This robot link joins shoulder to elbow, 235 mm apart, and is driven by gears inside its root. The shoulder axis is x = y = 0; z = 0 lies midway between side plates 48.3 mm apart. Four 17-tooth, module 1 planets stand 15 mm from the axis at z −4.6 to 16.2. A 6708 bearing (50 × 6 outside) starts at z 16.5, a flanged 608 (22 × 7, flange 1.5 thick) at z −19.5. A 95 × 60 × 4.76 mm notched metal plate lies flush at the front, z 23, from x 43. Behind it sit a 42.3 mm square motor at x 81 and a 10 mm square nut at (108, −10), which slides in y and mustn't turn. The elbow takes a 54 mm gear cup with wedge keys at 60°, 180° and 300°. Screwed covers, 5 mm thick, meet the back at z −18. The shoulder gives 13 N m at working speed and 19 N m at its peak; the edges rest on stops 30 mm off centre. Ten yearly, indoors.

The planets' centres make the ring 2 × 15 + 17 = 47 teeth. I form it in the link itself, which saves a joint that would carry 19 N m. At that peak each mesh takes 19 / 0.0235 / 4 = 202 N over about 20 mm of tooth.

The link is printed in PETG with its back on the bed. The layers run along the arm, the teeth stand upright, and the pockets that save material have 45° roofs and need no support. Prints close up, so the teeth are 0.16 mm thin. Both root bearing seats are bored in one set-up.

The body is 60 mm wide and 41 mm deep; with the covers it clears each side plate by 1.15 mm. It widens to 70 mm at the elbow, for 8 mm of wall round the cup. The cup's keys touch only on their tapered flanks, so they centre it without play. A 43 mm window passes the motor, and the end wall of the room beside it stops the square nut from turning. Heat-set inserts and through holes take the screws from behind.

CAD program (CadQuery, mm):

```python
"""Upper arm. Its root is the ring gear of the shoulder's reducer, between a 6708 and a flanged 608 bearing."""

import math
import cadquery as cq

UPPER_L = 235
THIN_PLATE = 4.76
M3 = 3
CLEAR = {M3: 3.4}
INSERT_L = 6
BEARINGS = {"6708": (40, 50, 6), "608": (8, 22, 7)}
NEMA17 = 42.3
LEAD_IN = 0.5
SLIP = 0.2
PRESS, PRINT_PRESS, VENT = 0.02, 0.05, 2.6  # interference of the 6708 and of the 608 in their seats; the hole that goes on from an insert with a short screw
MODULE = 1
RING_BACKLASH = 0.16
ROOT_SUN_TEETH = 13
ROOT_PLANET_TEETH = 17
ROOT_RING_TEETH = ROOT_SUN_TEETH + 2 * ROOT_PLANET_TEETH
ROOT_GEAR_Z = (-5, 16.5)
UPPER_W, UPPER_T, HEAD_R, ROOT_END, NECK_R, UPPER_EDGE = 60, 46, 35, -28.5, 15, 2.5
UPPER_FRONT, UPPER_BACK = UPPER_T / 2, -UPPER_T / 2
UPPER_PART = UPPER_BACK + 5  # the rear covers meet the arm here
INLAY_SPAN, INLAY_CORNER, TONGUE_X, TONGUE_W = (43, 138), 4, 117, 21
INLAY_Z = UPPER_FRONT - THIN_PLATE
ELBOW_MOTOR_X = 81
IDLER = (108, -10)
IDLER_NUT = (10, 5)
INLAY_SCREWS = [(x, s * y) for x, y in ((53.5, 22), (109, 22), (129, 20)) for s in (1, -1)]
UPPER_LONG_SCREWS = [(36, 22.5), (36, -22.5), (129, 0)]
UPPER_SHORT_SCREWS = [(197, 20), (197, -20)]
HEAD_SCREW_R = 31
LEAD_NOTCH = (7.5, 12)  # the elbow motor's lead passes here as the motor goes in
DISC_D = 54
KEY_W, KEY_R, KEY_Z, KEY_TAPER, KEY_ANGLES = 6, 29.5, (9, 17), 20, (60, 180, 300)


def polar(r, angle, centre=(0, 0)):
    return centre[0] + r * math.cos(math.radians(angle)), centre[1] + r * math.sin(math.radians(angle))


def ring_of(r, count, start=0, centre=(0, 0)):
    return [polar(r, start + 360 * k / count, centre) for k in range(count)]


def wrap(circles):
    """A taut line anticlockwise round circles (x, y, r), r negative where it is hollow: centre, r, start angle and sweep of each arc."""
    normals = []
    for (x0, y0, r0), (x1, y1, r1) in zip(circles, circles[1:] + circles[:1]):
        normals.append(math.degrees(math.atan2(y1 - y0, x1 - x0) - math.acos((r0 - r1) / math.hypot(x1 - x0, y1 - y0))))
    return [((x, y), r, normals[k - 1], (normals[k] - normals[k - 1]) % 360 - 360 * (r < 0)) for k, (x, y, r) in enumerate(circles)]


def outline(circles, z):
    arcs = wrap(circles)
    centre, r, start, _ = arcs[0]
    sketch = cq.Workplane("XY", origin=(0, 0, z)).moveTo(*polar(r, start, centre))
    for (centre, r, start, sweep), (after, r_after, start_after, _) in zip(arcs, arcs[1:] + arcs[:1]):
        sketch = (
            sketch
            .threePointArc(polar(r, start + sweep / 2, centre), polar(r, start + sweep, centre))
            .lineTo(*polar(r_after, start_after, after))
        )
    return sketch.close()


def drill(spots, d, z0, z1):
    return cq.Workplane("XY", origin=(0, 0, min(z0, z1))).pushPoints(spots).circle(d / 2).extrude(abs(z1 - z0))


def pocket(xs, ys, zs):
    middle = (sum(xs) / 2, sum(ys) / 2, sum(zs) / 2)
    return cq.Workplane("XY", origin=middle).box(abs(xs[1] - xs[0]), abs(ys[1] - ys[0]), abs(zs[1] - zs[0]))


def both(width):
    return -width / 2, width / 2


def seat(centre, d, mouth, floor):
    """A printed seat with its lead-in."""
    neck = mouth + math.copysign(LEAD_IN, floor - mouth)
    return (
        cq.Workplane("XZ", origin=(*centre, 0))
        .polyline([(0, mouth), (d / 2 + LEAD_IN, mouth), (d / 2, neck), (d / 2, floor), (0, floor)])
        .close()
        .revolve(360, (0, 0, 0), (0, 1, 0))
    )


def insert_holes(spots, z, into, size=M3, through=None, d=CLEAR[M3]):
    holes = drill(spots, size + 1, z, z + into * (INSERT_L + 1))
    if through is not None:
        holes = holes.union(drill(spots, d, z, through))
    return holes


def gear(teeth, addendum, dedendum, thinner, z):
    """A 20 degree involute wheel with a tooth on +x."""
    pitch, angle = MODULE * teeth / 2, math.radians(20)
    base, root, tip = pitch * math.cos(angle), pitch - dedendum * MODULE, pitch + addendum * MODULE

    def involute(a):
        return math.tan(a) - a

    def half(r):
        return math.degrees((math.pi * MODULE / 2 - thinner) / (2 * pitch) + involute(angle) - involute(math.acos(base / r)))

    radii = [root + (tip - root) * k / 4 for k in range(5)]
    step = 360 / teeth
    sketch = cq.Workplane("XY", origin=(0, 0, z)).moveTo(*polar(root, -half(root)))
    for k in range(teeth):
        middle = k * step
        sketch = (
            sketch
            .spline([polar(r, middle - half(r)) for r in radii[1:]], includeCurrent=True)
            .threePointArc(polar(tip, middle), polar(tip, middle + half(tip)))
            .spline([polar(r, middle + half(r)) for r in radii[-2::-1]], includeCurrent=True)
            .threePointArc(polar(root, middle + step / 2), polar(root, middle + step - half(root)))
        )
    return sketch.close()


ELBOW_AT = (UPPER_L, 0)
HEAD_SCREWS = ring_of(HEAD_SCREW_R, 3, 0, ELBOW_AT)
CENTRE = (0, 0)


def ring_teeth(teeth, zs):
    return gear(teeth, 1.25, 0.7, -RING_BACKLASH, zs[0]).extrude(zs[1] - zs[0])


def upper_plan(z):
    neck_x, neck_y = UPPER_L - 22, UPPER_W / 2 + NECK_R
    return outline([(0, 0, UPPER_W / 2), (neck_x, -neck_y, -NECK_R), (*ELBOW_AT, HEAD_R), (neck_x, neck_y, -NECK_R)], z)


def inlay_plan(play, z):
    """The aluminium plate's outline, or with play its recess."""
    (x0, x1), side, r, notch = INLAY_SPAN, UPPER_W / 2 - INLAY_CORNER, INLAY_CORNER, TONGUE_W / 2
    circles = [(x0 + r, -side, r), (x1 - r, -side, r), (x1 - 1, -notch - 1, 1), (TONGUE_X + 3, -notch + 3, -3),
               (TONGUE_X + 3, notch - 3, -3), (x1 - 1, notch + 1, 1), (x1 - r, side, r), (x0 + r, side, r)]
    return outline([(x, y, radius + play) for x, y, radius in circles], z)


def gable(xs, y, width, z0, apex):
    """A pocket with a 45 degree roof, which prints without support."""
    half = width / 2
    return (
        cq.Workplane("YZ", origin=(xs[0], 0, 0))
        .polyline([(y - half, z0), (y + half, z0), (y + half, apex - half), (y, apex), (y - half, apex - half)])
        .close()
        .extrude(xs[1] - xs[0])
    )


def ring_key(z0, play):
    """A wedge with a sloping end, or with play its seat: only the two tapered flanks touch."""
    inner, outer, (waist, top) = DISC_D / 2 - 1, KEY_R + play, KEY_Z
    peak = top + play + outer - inner
    flank = [(KEY_W / 2 + (top - z) * math.tan(math.radians(KEY_TAPER)), z) for z in (waist - 3 * play, peak)]
    half = [(flank[0][0], z0), *flank]
    side = (
        cq.Workplane("XZ")
        .polyline([(inner - 1, z0), (outer, z0), (outer, top + play), (inner, peak), (inner - 1, peak)])
        .close()
        .extrude(2 * KEY_W, both=True)
    )
    return (
        cq.Workplane("YZ", origin=(inner - 1, 0, 0))
        .polyline([*half, *[(-y, z) for y, z in reversed(half)]])
        .close()
        .extrude(outer - inner + 1)
        .intersect(side)
    )


def motor_window(z0, z1):
    x0, x1 = (ELBOW_MOTOR_X + x for x in both(NEMA17 + 0.7))
    window = pocket((x0, x1), both(NEMA17 + 0.7), (z0, z1))
    return window.union(pocket((x0 - LEAD_NOTCH[0], x0), both(LEAD_NOTCH[1]), (z0, z1)))


part = (
    upper_plan(UPPER_PART)
    .extrude(UPPER_FRONT - UPPER_PART)
    .cut(pocket((ROOT_END - UPPER_W, ROOT_END), both(2 * UPPER_W), (UPPER_PART - 1, UPPER_FRONT + 1)))
    .faces(">Z")
    .edges()
    .fillet(UPPER_EDGE)
)
part = part.cut(inlay_plan(SLIP, INLAY_Z).extrude(UPPER_FRONT - INLAY_Z))
for side in (1, -1):
    part = part.cut(pocket(INLAY_SPAN, (side * (UPPER_W / 2 - 1.5), side * UPPER_W), (INLAY_Z, UPPER_FRONT)))
part = part.cut(motor_window(UPPER_PART, INLAY_Z))
part = part.cut(pocket((ELBOW_MOTOR_X, IDLER[0] + IDLER_NUT[0] / 2 + SLIP), both(37), (UPPER_PART, INLAY_Z)))  # its end wall keeps the idler's nut from turning
part = part.cut(gable((30, 55), 0, 34, UPPER_PART, INLAY_Z - 3))
for side in (1, -1):
    for xs in ((135, 162), (165, 192)):
        part = part.cut(gable(xs, side * 13.5, 24, UPPER_PART, UPPER_FRONT - 7.5 if xs[0] < INLAY_SPAN[1] else UPPER_FRONT - 3))
part = part.cut(seat(CENTRE, BEARINGS["6708"][1] - PRESS, UPPER_FRONT, ROOT_GEAR_Z[1]))
part = part.cut(ring_teeth(ROOT_RING_TEETH, ROOT_GEAR_Z))
part = part.cut(seat(CENTRE, BEARINGS["608"][1] - PRINT_PRESS, UPPER_PART, ROOT_GEAR_Z[0]))
part = part.cut(seat(ELBOW_AT, DISC_D + SLIP, UPPER_PART, UPPER_FRONT))

# Three of them centre and clock the ring gear without play, and keep it in the head.
key = ring_key(UPPER_PART, 2 * SLIP)
for angle in KEY_ANGLES:
    part = part.cut(key.rotate((0, 0, 0), (0, 0, 1), angle).translate((*ELBOW_AT, 0)))

part = part.cut(drill(INLAY_SCREWS, CLEAR[M3], UPPER_PART, INLAY_Z))
part = part.cut(insert_holes(UPPER_LONG_SCREWS, UPPER_PART, 1, through=UPPER_FRONT))
part = part.cut(insert_holes(UPPER_SHORT_SCREWS, UPPER_PART, 1, through=UPPER_FRONT, d=VENT))
part = part.cut(insert_holes(HEAD_SCREWS, UPPER_PART, 1))

result = part
```
